Four 5 mm cables pass through the middle of a robot joint whose hollow drive shaft spins round them at up to 3,600 rpm. This part keeps the two apart and turns with the joint's output, 180 degrees either way. The datum is a shoulder in the output ring. Behind it the ring has a 27 mm hole, 9 long, and then comes the spinning shaft's 29 mm bore, which ends 83 behind the shoulder. Ahead of it is a recess 55 across and 3 deep, which the next link covers with a face that has a 48 mm hole and stands 0.5 ahead of the recess. The cables twist and rub lightly, with no grease. 400 a year.

The guard is a thin tube with a collar. Acetal suits it, since cables slide on it with little wear and it needs no grease. At 400 a year I turn it from rod rather than pay for a mould.

The bore is 23. The four cables bundle to about 12, so they can twist freely. The outside is 26.6 along the spinning shaft, which leaves 1.2 mm of air all round and a 1.8 mm wall. The tube ends 91 mm behind the shoulder, 8 past the shaft's end, so no cable can touch the rotating edge.

It is held where the ring is: a length of 27.06 presses into the 27 hole, and a collar of 54 x 3 fills the recess. The next link's face overlaps the collar by 3 mm a side, so the guard can creep out by 0.5 mm at most, even if the press fit relaxes. Both mouths are chamfered for the cables.

CAD program (build123d, mm):

```python
"""Cable guard. Z runs ahead, toward the next link; the shoulder in the output ring is at Z = 19."""

from build123d import *

TIGHT = 0.06  # on a shaft that is pressed in
J4_OUT = 40
J4_SEAT_X = 130
RING_FACE = 186
RING_BACK = 160
RING_PILOT_DEEP = 4
GUARD_D, GUARD_BORE, GUARD_COLLAR_D, GUARD_COLLAR, GUARD_BACK = 27, 23, 54, 3, 88  # the next link's face traps the collar


def outline(corners):
    """A flat shape from its corners (u, v) or (u, v, radius)."""
    shape = Face(Wire.make_polygon([(u, v, 0) for u, v, *_ in corners]))
    for u, v, *radius in corners:
        if radius:
            shape = shape.fillet_2d(radius[0], [shape.vertices().sort_by_distance((u, v, 0))[0]])
    return shape if shape.normal_at().Z > 0 else -shape


def broken(profile):
    """A turned outline (r, z) in which (r, z, c) is a corner with a chamfer."""
    points = []
    for k, (r, z, *chamfer_size) in enumerate(profile):
        for other in (profile[k - 1], profile[(k + 1) % len(profile)]) if chamfer_size else ():
            step = (Vector(*other[:2]) - Vector(r, z)).normalized() * chamfer_size[0]
            points.append((r + step.X, z + step.Y))
        if not chamfer_size:
            points.append((r, z))
    return points


def half_section(profile):
    return Plane.XZ * outline(broken(profile))


RING_LONG, RING_SEAT = RING_FACE - RING_BACK, J4_SEAT_X + J4_OUT - RING_BACK
GUARD_TOP = RING_LONG - RING_PILOT_DEEP
GUARD_R = (GUARD_D + TIGHT) / 2
GUARD = [(GUARD_BORE / 2, GUARD_BACK - RING_BACK, 0.5), (GUARD_D / 2 - 0.2, GUARD_BACK - RING_BACK, 0.5), (GUARD_D / 2 - 0.2, RING_SEAT - 1), (GUARD_R, RING_SEAT), (GUARD_R, GUARD_TOP - GUARD_COLLAR),
         (GUARD_COLLAR_D / 2, GUARD_TOP - GUARD_COLLAR), (GUARD_COLLAR_D / 2, GUARD_TOP, 0.5), (GUARD_BORE / 2, GUARD_TOP, 1)]

with BuildPart() as guard:
    revolve(half_section(GUARD), Axis.Z)

result = guard.part
```
